Needed: the front wall of a small rover's box frame, 500 a year. Users lift the rover by it, and chair legs knock it at up to 0.8 m/s. Measure from the middle of its outer face.

1. Two side channels, 50.8 mm high over their flanges, enter it from behind. Their outer faces are 203.2 mm apart. Allow for the scatter of bent sheet.
2. Their threaded M3 holes are 93 mm to each side and 15 mm behind the outer face, top and bottom.
3. The side channels' walls reach to 1.9 mm behind the outer face. There they are 36 mm high, as their corners are cut off at 45 degrees, to 44.6 mm high. Their flanges begin 10 mm behind the outer face.
4. Top and bottom panels begin 22 mm behind the outer face, and nothing may overlap them.
5. Three servo brackets mount side by side at 16.7 mm pitch. Each needs an 8 mm hole with four 2.3 mm holes round it, opposite ones 16.7 mm apart.
6. It is used indoors, and should be light.

This wall has to embrace two channels and be safe to grip. I make it a channel of 1.52 mm aluminium 5052, laser-cut, bent and anodised; 500 a year would not repay a press tool.

Four bends of 45 degrees replace two square ones. They give 8 mm bevels along the top and bottom edges, where fingers and chair legs meet it.

Inside it is 51.3 mm high, 0.5 mm more than the side channels. That takes up the scatter of the bends, and the corner screws pull the gap shut. The flanges are 21.5 mm deep, which stops them 0.5 mm short of the panels and leaves 6.5 mm from the screws' centres to the edge. The screw holes are 3.4 mm, for M3 with some play.

Neighbouring brackets share the 2.3 mm hole between them, so ten small holes serve all three.

CAD program (FreeCAD, mm):

```python
"""End member: x across the rover, y up, z backward from the middle of the wall's outer face."""

import math
import FreeCAD as App
import Part
from FreeCAD import Vector

FRAME_L, FRAME_W, SIDE_H = 250.0, 203.2, 50.8
SHEET_T = 1.52  # order it by thickness: 16 gauge is 1.52 in steel, but 1.29 in aluminium
BEND_R = 1.6
NEST_PLAY = 0.5  # of a side member in an end member, for the scatter of their bends; the corner screws close it
END_H = SIDE_H + 2 * SHEET_T + NEST_PLAY
END_CHAMFER = 8.0
END_DEPTH = 21.5
SCREW_Y = 93.0
CORNER_SCREW_X = 110.0
M3_CLEAR = 3.4
BRACKET_PITCH, BRACKET_BORE, BRACKET_HOLE = 16.7, 8.0, 2.3


def bracket_group():
    bores = [(i, 0) for i in (-1, 0, 1)]
    holes = [(i, j) for i in (-1, 0, 1) for j in (-0.5, 0.5)]
    holes += [(i, 0) for i in (-1.5, -0.5, 0.5, 1.5)]
    return [
        Part.makeCylinder(d / 2, SHEET_T, Vector(i * BRACKET_PITCH, j * BRACKET_PITCH, 0))
        for d, places in ((BRACKET_BORE, bores), (BRACKET_HOLE, holes))
        for i, j in places
    ]


wall_holes = bracket_group()


def outline(inset, radius):
    h, c = END_H / 2 - inset, END_CHAMFER - inset * (2 - math.sqrt(2))
    points = [(c - h, inset), (h - c, inset), (h, inset + c), (h, END_DEPTH), (-h, END_DEPTH), (-h, inset + c)]
    points.append(points[0])
    wire = Part.makePolygon([Vector(-FRAME_W / 2, y, z) for y, z in points])
    shape = Part.Face(wire).extrude(Vector(FRAME_W, 0, 0))
    bends = [e for e in shape.Edges if e.BoundBox.XLength > 1 and e.CenterOfMass.z < END_DEPTH - 1]
    return shape.makeFillet(radius, bends)


end = outline(0, BEND_R + SHEET_T).cut(outline(SHEET_T, BEND_R))
screw_holes = [
    Part.makeCylinder(
        M3_CLEAR / 2, 2 * END_H, Vector(s * SCREW_Y, -END_H, FRAME_L / 2 - CORNER_SCREW_X), Vector(0, 1, 0)
    )
    for s in (-1, 1)
]
end = end.cut(wall_holes + screw_holes)

result = end
Part.show(result)
```
